In a small air gripper, this part turns air pressure into the push on a cam pin that closes two jaw levers.

Datum: the cylinder's floor, where the part rests when the jaws are open. It then moves 9 mm outward.

- The bore is 28 mm; an O-ring with a 2.5 mm cord seals it.
- The cylinder's cover ends 87 mm from the datum. It guides the part in a 10 mm hole of bare aluminium 7075, with a lip seal.
- The cam pin is hardened, 5 mm across, and stands 107 mm from the datum when open. It must not slip in this part.
- The two levers leave a gap of 6.2 mm between them, which begins 100 mm from the datum.
- Air at 0.6 MPa, at most 0.7; a million strokes a year.
- Quantity: 300 a year.

Piston and rod are one piece, so there is no joint to work loose. Free-cutting brass turns fast and seizes less readily in the aluminium cover than aluminium would. The force is 616 mm² × 0.6 MPa = 369 N.

The head is 27.9 mm across and 14 mm long. Its O-ring groove has a root of 23.6 mm, so the 2.5 mm cord is squeezed into 2.2 mm, or 12 %.

The rod is 9.95 mm across, and the part is 114 mm long. Its last 26 mm is milled to a tongue 6 mm thick, to pass between the levers. The tongue starts 88 mm from the back. When open, that is 1 mm outside the cover, so the guide always holds a full round. When closed it is at 97 mm, still 3 mm short of the levers.

The cover's lip seal has to pass over the tongue, and sharp milled edges could nick its lip. The lip is 9.4 mm across when free, so a square shoulder would stand 0.28 mm proud of it. The shoulder's two curved edges are therefore chamfered 0.5 mm, which starts them at 8.95 mm, inside the lip. The tongue's long edges are chamfered 0.2 mm, and all the milled edges are then brushed round. The full round still ends 0.5 mm outside the cover.

The cam pin is pressed into a hole reamed 0.02 mm under size. In closing, the brass behind the pin pushes it over 5 mm × 5.7 mm (the tongue less the hole's lead-in), for a pressure of 13 MPa. Beside it about 26 mm² of brass remains. That is pulled only when air on the rod's side opens the jaws, by at most 538 mm² × 0.7 MPa = 377 N, for a stress of 14.5 MPa.

CAD program (build123d, mm):

```python
"""Gripper piston."""

from collections import namedtuple
from build123d import *

X = Vector(1, 0, 0)
Y = Vector(0, 1, 0)
BOTH = (1, -1)
LEAD = 0.5  # lead-in of bores, seats and shaft ends
PRESS = 0.02
BARREL_L = 91
BARREL_BORE, BARREL_FLOOR, PISTON_T, PISTON_ROD_D, TONGUE_T, TONGUE_L = 28, 16, 14, 10, 6, 26
RING_GROOVE = 3.15
RING_ROOT = 23.6
PIVOT_OUT = 88
CAM_D = 5
CAM_R = 56


def span(width, middle=0):
    return middle - width / 2, middle + width / 2


def outline(plane, corners):
    """A polygon of corners (u, v) or (u, v, radius)."""
    with BuildSketch(plane) as sketch:
        Polygon(*[c[:2] for c in corners], align=None)
        for u, v, radius in [c for c in corners if len(c) > 2]:
            fillet(sketch.vertices().sort_by_distance((u, v, 0))[0], radius)
    return sketch.sketch


def spin(profile, along=X, at=(0, 0, 0), mode=Mode.ADD):
    """Revolves a profile of (position along the axis, diameter)."""
    plane = Plane(at, x_dir=along, z_dir=Plane(at, z_dir=along).x_dir)
    revolve(outline(plane, [(s, d / 2) for s, d in profile]), Axis(at, along), mode=mode)


def ring(bore, outside, start, end, lead=0.0):
    """The profile of a plain ring, with leads on its outer edges."""
    rim = [(start, outside - 2 * lead), (start + lead, outside), (end - lead, outside), (end, outside - 2 * lead)] if lead else [(start, outside), (end, outside)]
    return [(start, bore), *rim, (end, bore)]


Bore = namedtuple("Bore", "at along d depth through tap pitch tap_depth seat seat_depth lead fit", defaults=(0, 0, 0, 0, 0, 0, False))


def reamed(d, depth, along, points, through=True, lead=LEAD):
    return [Bore(Vector(p), along, d, depth, through, lead=lead, fit=True) for p in points]


def drill(holes):
    tools = []
    for h in holes:
        mouth = Plane(h.at, z_dir=h.along)
        tools += [Solid.make_cylinder(d / 2, deep, mouth) for d, deep in ((h.d, h.depth), (h.tap, h.tap_depth), (h.seat, h.seat_depth)) if d]
        if h.fit and not h.through and h.d < 12:
            tools.append(Solid.make_cylinder(round(h.d - 0.2, 1) / 2, h.depth + 1, mouth))  # the drill runs on under the reamer
        if h.lead:
            tools.append(Solid.make_cone(h.d / 2 + h.lead, h.d / 2, h.lead, mouth))
    add(tools, mode=Mode.SUBTRACT)


PISTON_D = BARREL_BORE - 0.1
CAM_OUT = BARREL_L - BARREL_FLOOR + PIVOT_OUT - CAM_R
PISTON_L = CAM_OUT + 7
SHOULDER, ROUND_D, TONGUE_EDGE = TONGUE_L - PISTON_L, PISTON_ROD_D - 0.05, 0.2
FLAT = (ROUND_D**2 - TONGUE_T**2) ** 0.5 / 2 - TONGUE_EDGE  # half the width of the tongue's flats, between their chamfers
CHAMFER_END = TONGUE_T / 2 - (PISTON_ROD_D / 2 - FLAT) / 2  # the chamfers fall 1 in 2, midway between flat and round
TONGUE_CUT = [(TONGUE_T / 2, -FLAT), (TONGUE_T / 2, FLAT), (CHAMFER_END, PISTON_ROD_D / 2), (PISTON_ROD_D, PISTON_ROD_D / 2),
              (PISTON_ROD_D, -PISTON_ROD_D / 2), (CHAMFER_END, -PISTON_ROD_D / 2)]
PISTON_SHAPE = [(-PISTON_L, PISTON_ROD_D - 0.05 - 2 * LEAD), (LEAD - PISTON_L, PISTON_ROD_D - 0.05), (-PISTON_T, PISTON_ROD_D - 0.05), (-PISTON_T, PISTON_D - 2 * LEAD),
                (LEAD - PISTON_T, PISTON_D), (-LEAD, PISTON_D), (0, PISTON_D - 2 * LEAD)]
PISTON_HOLES = reamed(CAM_D - PRESS, TONGUE_T, Y, [(-CAM_OUT, -TONGUE_T / 2, 0)], lead=0.3)

with BuildPart() as piston:
    spin([(-PISTON_L, 0), *PISTON_SHAPE, (0, 0)])
    spin(ring(RING_ROOT, BARREL_BORE, *span(RING_GROOVE, -PISTON_T / 2)), mode=Mode.SUBTRACT)
    for s in BOTH:
        extrude(outline(Plane.YZ.offset(-PISTON_L), [(s * y, z) for y, z in TONGUE_CUT]), TONGUE_L + LEAD, dir=X, mode=Mode.SUBTRACT)
    spin([(SHOULDER, 0), (SHOULDER, ROUND_D - 2 * LEAD), (SHOULDER + LEAD, ROUND_D), (SHOULDER + LEAD, 0)])  # the chamfered shoulder, which spares the lip seal; brush all milled edges
    drill(PISTON_HOLES)

result = piston.part
```
